- Carries relays, terminals and wiring ducts in a cabinet's control compartment. It is equipped and wired on the bench, then put in through the door opening.
- Datum: midway between the two lower studs; points are (x, height) in mm.
- Four M8 studs on the rear wall: x ±285, heights 0 and 260. Spacers hold the plate 10 mm off the wall.
- Door opening, straight in front: 760 wide, from height −67 to 285.
- Between door and wall: side rails, 650 apart, at heights 82 to 122. A cable bracket on the left one reaches in to x −305 at heights 87 to 124, 190 to 210 mm in front of the wall.
- Fixed from the front by 4.2 x 9.5 mm screws: device rail (−175 and 25, 197); terminal rail (−140 and 160, 35); ducts (±225, 108) and (±225, −38); relay case (130 and 210, 220).
- Cable ties at (−220, 270), (−280, 195) and (280, 115).
- Load: about 3 kg with wiring, an estimate.
- Dry side of an IP54 cabinet. 300 a year.

The plate is wired outside the cabinet, so it must pass the door opening with everything on it. That opening is 352 mm high. I make the plate 340 mm high and 610 mm wide, and it goes back onto its studs with 7 mm free below and 5 mm above. Straight in, its left edge at x −305 would touch the cable bracket. So it is carried in 10 mm to the right, which leaves 10 mm to the bracket and 10 mm to the right rail, and is centred once it is past the bracket.

It is a flat piece of 2 mm galvanised sheet, laser cut, with 5 mm corner radii. It needs no folds: with its own 3 kg, each stud carries 6 × 9.81 / 4 = 15 N.

All gear is screwed on from the front. Ten 3.3 mm pilot holes let the 4.2 mm screws form their own threads, so no nuts are needed behind. A 9.5 mm screw can't reach the wall: after 2 mm of sheet at most 7.5 mm stands out, in a gap of 10 mm.

The studs get 9 mm holes. A pair of slots at each tie point takes the strap.

The part in build123d (millimetres):

```python
"""Control plate.

The origin is the middle of its front face, 110 above the brief's datum; x points right, y up and z toward the door.
The heights listed below are the cabinet's, in which the datum lies at 1825.
"""

import math
from build123d import *

def polar(radius, angle, about=(0, 0)):
    return about[0] + radius * math.cos(math.radians(angle)), about[1] + radius * math.sin(math.radians(angle))


def heading(a, b):
    return math.degrees(math.atan2(b[1] - a[1], b[0] - a[0]))


def rel(point, origin):
    return point[0] - origin[0], point[1] - origin[1]


def turned(point, angle, to=(0, 0)):
    """A point, once it is turned by angle about the origin and the origin is put at `to`."""
    return polar(math.hypot(*point), heading((0, 0), point) + angle, to)


T = 2  # thickness of the sheet
GRID = 25
CONTROL_PLATE_STUDS = [(x, z) for x in (-285, 285) for z in (1825, 2085)]
CONTROL_PLATE_Z = 1935
DEVICE_RAIL, TERMINAL_RAIL, DUCTS = (-75, 2022, 250), (10, 1860, 350), [(0, 1933, 500), (0, 1787, 500)]
CONTROL_TIES = [(-220, 2095), (-280, 2020), (280, 1940)]
LEAKAGE_AT = (170, 2045)
LEAKAGE_FEET = [(-40, 0), (40, 0)]
CUT = Mode.SUBTRACT


def across(axis, at):
    """The sketch plane square to an axis: x gives (y, z), y gives (x, z), z gives (x, y)."""
    return {"x": Plane.YZ.offset(at), "y": Plane.XZ.offset(-at), "z": Plane.XY.offset(at)}[axis]


def prism(axis, sketch, start, end, mode=Mode.ADD, taper=0):
    """Extrudes a sketch along an axis."""
    way = Vector(*[float(axis == a) for a in "xyz"]) * math.copysign(1, end - start)
    extrude(across(axis, start) * sketch, amount=abs(end - start), dir=way, taper=taper, mode=mode)


def pads(axis, points, w, h, r, start, end, mode=Mode.ADD, taper=0):
    with BuildSketch() as shapes:
        with Locations(*points):
            if 2 * r >= min(w, h):
                SlotOverall(max(w, h), min(w, h), rotation=90 * (h > w))
            elif r:
                RectangleRounded(w, h, r)
            else:
                Rectangle(w, h)
    prism(axis, shapes.sketch, start, end, mode, taper)


def windows(axis, points, w, h, r, start, end, taper=0):
    pads(axis, points, w, h, r, start, end, CUT, taper)


def eyes(points, d, mode=CUT):
    """Circles in the open sketch: holes, unless they are added."""
    with Locations(*points):
        Circle(d / 2, mode=mode)


def tie_bridges(points, start, end, turn=0):
    """Pairs of slots in a plate on z, for cable ties round a loom that runs along x, or is turned from there."""
    slots = [turned((0, s * 4.5), turn, p) for p in points for s in (-1, 1)]
    windows("z", slots, *((3, 8) if turn else (8, 3)), 1.5, start, end)


def fixings(x, z, length):
    """The two screws of a DIN rail or duct."""
    reach = (length / 2 - 20) // GRID * GRID
    return [(x - reach, z), (x + reach, z)]


pilots = [p for row in (DEVICE_RAIL, TERMINAL_RAIL, *DUCTS) for p in fixings(*row)] + [turned(p, 0, LEAKAGE_AT) for p in LEAKAGE_FEET]
with BuildPart() as plate:
    with BuildSketch():
        RectangleRounded(610, 340, 5)
        eyes([rel(p, (0, CONTROL_PLATE_Z)) for p in CONTROL_PLATE_STUDS], 9)
        eyes([rel(p, (0, CONTROL_PLATE_Z)) for p in pilots], 3.3)
    extrude(amount=-T)
    for point, turn in zip(CONTROL_TIES, (0, 90, 90)):
        tie_bridges([rel(point, (0, CONTROL_PLATE_Z))], -T, 0, turn)

result = plate.part
```
